A battery case has a breaker on its rear panel, and cables dragged sideways along the panel could knock it off. Design a guard to stand at its left and right, the same piece on both sides: 8,000 a year.

From the breaker's centre on the panel's outer face, the nose reaches 22.5 to each side and 18 up and down. The handle swings left and right. Its bar reaches 10 to the side at rest, and 20.5 out from the panel in mid-swing. A finger must still get in beside it. The panel offers two M3 threads on each side, 34.3 from the centre and 23.5 apart vertically. Allow for a 50 N knock at the guard's outer edge. Indoor use.

An angle does the job: a wall beside the breaker, and a foot on the panel. The wall is 21 high, just over the 20.5 that the handle reaches, and 38.5 long, so it covers the 36 mm nose. Its inner face stands 27.3 from the centre, 4.8 clear of the nose and 17 from the handle's bar, which leaves room for a finger.

The sheet is 1.5 galvanised steel, blanked and bent. A 50 N knock at the edge gives 975 N·mm on 14.4 mm³, or 68 MPa at the bend, and at most 88 at the foot's holes.

The foot is 10.5 wide, with two 3.4 holes 7 from the wall's inner face. They lie only 2.3 from the end of the bend and would be drawn out of round, so they are drilled after bending. Free corners are rounded to 2 because hands pass them.

The part in FreeCAD (millimetres):

```python
"""Breaker guard, as it stands on the right; the left one is turned half round.

The origin lies on the panel's outer face, 27.3 to the right of the breaker's centre, at the wall's inner face.
x points away from the breaker, y up and z out of the panel.
"""

import FreeCAD as App
import Part
from FreeCAD import Vector

CLEAR = {2: 2.4, 2.5: 2.9, 3: 3.4, 4: 4.5, 5: 5.5}  # clearance holes
FENCE_FOOT = 10.5
FENCE_L = 38.5
FENCE_HOLE = 7
FENCE_SCREWS = 23.5
FENCE_H, FENCE_T = 21, 1.5


def above(pitch, at=(0, 0)):
    return [(at[0], at[1] - pitch / 2), (at[0], at[1] + pitch / 2)]


def folded(path, t):
    """Section of sheet folded square at an inside radius of t; the metal lies inside the path's corner."""
    start, corner, end = path
    u = (start - corner).normalize()
    v = (end - corner).normalize()
    middle = (u + v).normalize()
    centre = corner + (u + v) * (2 * t)

    outer = [corner + u * (2 * t), centre - middle * (2 * t), corner + v * (2 * t)]
    inner = [centre - u * t, centre - middle * t, centre - v * t]
    edges = [
        Part.LineSegment(start, outer[0]),
        Part.Arc(*outer),
        Part.LineSegment(outer[2], end),
        Part.LineSegment(end, end + u * t),
        Part.LineSegment(end + u * t, inner[0]),
        Part.Arc(*inner),
        Part.LineSegment(inner[2], start + v * t),
        Part.LineSegment(start + v * t, start),
    ]
    return Part.Face(Part.Wire([e.toShape() for e in edges]))


def holes(shape, spots, d, depth):
    for x, y in spots:
        shape = shape.cut(Part.makeCylinder(d / 2, depth + 2, Vector(x, y, -1)))
    return shape


side = -FENCE_L / 2
section = folded([Vector(0, side, FENCE_H), Vector(0, side, 0), Vector(FENCE_FOOT, side, 0)], FENCE_T)
guard = section.extrude(Vector(0, FENCE_L, 0))

# free corners of the foot and of the wall
corners = []
for e in guard.Edges:
    c = e.CenterOfMass
    at_side = abs(abs(c.y) - FENCE_L / 2) < 1e-4
    at_end = abs(c.x - FENCE_FOOT) < 1e-4 or abs(c.z - FENCE_H) < 1e-4
    if at_side and at_end:
        corners.append(e)
guard = guard.makeFillet(2, corners)

guard = holes(guard, above(FENCE_SCREWS, (FENCE_HOLE, 0)), CLEAR[3], FENCE_T)

result = guard
Part.show(result)
```
